Background: the road wheels of a tracked robot are sprung one by one. This part links wheel, spring and pivot. Dimensions are from the pivot's axis.

- Pivot: brass bush with an 8.95 mm spigot, an 11 mm shoulder and a rolled rim, made to grip 2 mm
- Wheel axle: 25 mm away, 6 mm in diameter, held by an M4 screw from the other face
- Spring screw: M3, 18 mm away, 105° round from the wheel's direction; it is locked by a nut, and its tip also acts as the swing's stop
- Wheel load up to 45 N, acting 25 mm to one side of the part; spring pull up to 46 N
- Swing 26°
- Some positions need the mirrored hand; one part should serve both
- 6,000 a year, on show, in dry dust

All three connections lie in one plane, so a flat bell crank does the job, and turning it over gives the other hand. At 6,000 a year a blanking tool pays, and the cranks nest like chevrons in the strip.

The bush fixes the thickness at 2 mm. The wheel's offset puts 45 N × 25 mm = 1.1 N m into the arm, as twist and bending. Even if it were all bending, the 12 mm wide end by the axle would see 1,125 / 8 mm³ = 140 MPa, about half the yield of 6061-T6.

The outline follows the holes: radius 8 mm round the 9 mm pivot bore, 6 mm round the 4.3 mm axle hole and 4.5 mm at the lever's end, joined by straight tangents. The inner corner between the two limbs is rounded to 4.5 mm. The lever's hole is tapped M3, so the spring screw is held by the thread as well as its nut.

The model, in build123d:

```python
"""Swing arm."""

import math
from build123d import *

def polar(centre, radius, angle):
    return centre[0] + radius * math.cos(math.radians(angle)), centre[1] + radius * math.sin(math.radians(angle))


SHEET = 2
M4_CLEAR = 4.3
ARM_L, LEVER_L, LEVER_ANGLE, LEVER_SCREW = 25, 18, -105, 3
ARM_RADII = (8, 6, 4.5)  # at pivot, axle and lever
ARM_BORE = 9
LEVER_END = polar((0, 0), LEVER_L, LEVER_ANGLE)


def arm_sketch(lever):
    """An arm about its pivot, the wheel's end along x; with its lever it is a bell crank."""
    hub_r, end_r, lever_r = ARM_RADII
    with BuildSketch() as arm:
        Circle(hub_r)
        for length, radius, angle in [(ARM_L, end_r, 0)] + [(LEVER_L, lever_r, LEVER_ANGLE)] * lever:
            end, lean = polar((0, 0), length, angle), math.degrees(math.acos((hub_r - radius) / length))
            Polygon(polar((0, 0), hub_r, angle - lean), polar(end, radius, angle - lean), polar(end, radius, angle + lean), polar((0, 0), hub_r, angle + lean), align=None)
            with Locations(end):
                Circle(radius)
        if lever:
            fillet(arm.vertices().sort_by_distance((*polar((0, 0), hub_r, LEVER_ANGLE / 2), 0))[0], lever_r)
        Circle(ARM_BORE / 2, mode=Mode.SUBTRACT)
        with Locations((ARM_L, 0)):
            Circle(M4_CLEAR / 2, mode=Mode.SUBTRACT)
    return arm.sketch


outline = arm_sketch(lever=True)
with BuildPart() as arm:
    extrude(outline, amount=SHEET, dir=(0, 0, 1))
    with Locations(LEVER_END):  # tapped
        Hole(LEVER_SCREW / 2)

result = arm.part
```
